This seal closes the joint between a fog chamber and the hood on top of it. Wet fog at hardly any pressure fills both, and condensate runs down the joint's inside; none of it may creep out over the electronics nearby.

From the chamber's centre: the rim is flat out to 117 x 127 mm (half sizes) and its opening is 188 x 208 mm with 14 mm corners. Eight screws hold the hood, at (±106, -80), (±106, 0), (±106, 80) and (0, ±116). Each goes into a rivet nut whose head, 9 mm across, stands 2 mm above the rim, and the hood comes to rest on these heads. The rim is rotationally moulded and not truly flat; the hood is 3 mm formed plastic. A shelf of 2 mm stainless sheet lies on the hood, under the heads of the same screws. The liquids are dilute peroxide and hypochlorous acid. The hood comes off now and then for cleaning. Quantity: 300 a year.

A moulded rim and a thin formed hood call for something that gives way easily. I choose closed-cell EPDM sponge, since open cells would soak up condensate, and cut it in one piece on a steel-rule die, so there is no joint to leak.

The rivet nuts' heads set the gap at 2 mm. Sheet 3 mm thick is therefore squeezed by a third, which takes up the rim's unevenness, and overtightened screws can't crush it. Between the screws, which are up to 112 mm apart, the steel shelf keeps the hood from bowing up off the foam. The holes are 9.5 mm, so they drop over the 9 mm heads and locate the gasket while the hood is put on.

The outside is 234 x 254 mm, the whole flat of the rim, and the opening matches the chamber's mouth. That leaves a band 23 mm wide. At each screw there is still 7.25 mm of foam on the wet side and 6.25 mm outside.

The model, in OpenSCAD:

```openscad
// Hood gasket. Its underside lies at z = 0, and the chamber's centre at x = 0, y = -30.

$fn = 96;

CHAMBER_SIZE = [250, 270];
CHAMBER_Y = -30;
CHAMBER_EDGE = 8;
CHAMBER_MOUTH = [188, 208];
GASKET_T = 3;
HOOD_SCREWS = [
    for (x = [-106, 106], y = [-80, 0, 80]) [x, CHAMBER_Y + y],
    for (y = [-116, 116]) [0, CHAMBER_Y + y]
];

module circles(diameter, places) {
    for (place = places)
        translate(place)
            circle(d = diameter);
}

module oblong(size, radius, at = [0, 0]) {
    translate(at)
        offset(r = radius)
            square([size[0] - 2 * radius, size[1] - 2 * radius], center = true);
}

module chamber_mouth() {
    oblong(CHAMBER_MOUTH, 14, [0, CHAMBER_Y]);
}

linear_extrude(height = GASKET_T)
    difference() {
        oblong([for (s = CHAMBER_SIZE) s - 2 * CHAMBER_EDGE], 10, [0, CHAMBER_Y]);
        chamber_mouth();
        circles(9.5, HOOD_SCREWS);
    }
```
